- Carries a child's finger push from the roof of a toy quadcopter down to a switch on the circuit board.
- Heights are from the top of the switch's plunger, at rest. The plunger is 3.5 mm across, moves 0.25 and needs 1.6 N.
- Roof hole: 8.6 across, on the plunger's axis, starting at 8.9 in a sleeve of 10.6 outside diameter. The roof around it lies at about 12.
- A rib 3 wide stands on the tail side, its face 4.3 from the axis, from 6.8 upward.
- The part goes in from below, before the board, and must not fall out through the roof.
- Heights can stack up by a few tenths; the switch must never be held down.
- Hard pushes reach 20 N.
- It shows the power sign and sits one way round only.

A button clamped between roof and switch would hold the switch down on a bad stack of tolerances. So this one lies loose on the plunger. Its flange, 10.2 mm across, stops 0.5 mm short of the sleeve, which is twice the switch's travel and still keeps the button in.

The cap is 8.2 mm across in the 8.6 mm hole. A flat on the flange passes the rib with 0.2 mm to spare and stops it turning, which matters because the top leans 6° toward the tail.

A solid plug this tall would sink on top. I hollow it and carry the push on a cross-shaped stem, 3 mm across with 0.9 mm ribs at its foot, which fits on the plunger. At 20 N its 4.6 mm² sees 4.4 MPa, easy for ABS. The sign is sunk 0.2 mm. The mould parts on top of the flange, and stem and hollow draw downward without slides.

The model, in build123d:

```python
"""Power button. From the foot of its stem, which rests on the switch. Its flange floats under the sleeve, so that no stack of tolerances holds the switch down."""

import math
from build123d import *

HEIGHT = 40
WALL = 1.0
DRAFT = 1.5
SEAT_DRAFT = 1
BUTTON_R = 4.1
BUTTON_TILT = 6
SLEEVE_FOOT = 36
BUTTON_FLOAT = 0.5
BUTTON_FLANGE = SLEEVE_FOOT - BUTTON_FLOAT
BOARD_Z = 22
BOARD_T = 0.8
SWITCH_H = 4.3
SWITCH_Z = BOARD_Z + BOARD_T
ON_FLOOR = (Align.CENTER, Align.CENTER, Align.MIN)


def lean(degrees):
    return math.tan(math.radians(degrees))


def turned(profile, at=Location()):
    """A body of revolution about Z, from (radius, z) points."""
    with BuildPart() as body:
        with BuildSketch(Plane.XZ):
            Polygon(*profile, align=None)
        revolve(axis=Axis.Z)
    return at * body.solid()


def pin(radius, z0, z1, at=Location(), draft=SEAT_DRAFT):
    """A drafted pin or boss that has its radius at z0 and narrows toward z1; a negative draft widens it."""
    return turned([(0, z0), (radius, z0), (radius - lean(draft) * abs(z1 - z0), z1), (0, z1)], at)


def wedge(rows, at=Location()):
    """A drafted rib or block through rectangles (z, x from, x to, half width in y)."""
    with BuildPart() as body:
        for z, x0, x1, half in rows:
            with BuildSketch(Plane.XY.offset(z)):
                with Locations(((x0 + x1) / 2, 0)):
                    Rectangle(abs(x1 - x0), 2 * half)
        loft(ruled=True)
    return at * body.solid()


top, flange = HEIGHT - SWITCH_Z - SWITCH_H, BUTTON_FLANGE - SWITCH_Z - SWITCH_H
face = Plane(Pos(0, 0.3 - BUTTON_R, top) * Rot(-BUTTON_TILT, 0, 0) * Pos(0, BUTTON_R - 0.3, 0))
with BuildPart() as button:
    add(pin(BUTTON_R, flange, top + 1, draft=SEAT_DRAFT))
    split(bisect_by=face, keep=Keep.BOTTOM)
    fillet(button.faces().sort_by(Axis.Z)[-1].edges(), 0.3)
    add(pin(BUTTON_R + WALL, flange, flange - WALL, draft=DRAFT))
    with Locations((0, BUTTON_R + 1, flange - WALL)):
        Box(2 * BUTTON_R, 2, WALL, align=ON_FLOOR, mode=Mode.SUBTRACT)  # flat for the key
    add(pin(BUTTON_R - WALL, flange - WALL, top - 1.8, draft=DRAFT), mode=Mode.SUBTRACT)
    with PolarLocations(0, 2, 0, 180):
        add(wedge([(0, -1.5, 1.5, 0.45), (top - 1.5, -1.9, 1.9, 0.6)]))  # cross-ribbed stem
    with BuildSketch(face):  # the power sign: a broken ring and a bar
        Circle(2.5)
        Circle(1.8, mode=Mode.SUBTRACT)
        with Locations((0, 2.1)):
            Rectangle(2.2, 2, mode=Mode.SUBTRACT)
            SlotOverall(2.4, 0.7, rotation=90)
    extrude(amount=-0.2, mode=Mode.SUBTRACT)

result = button.part
```
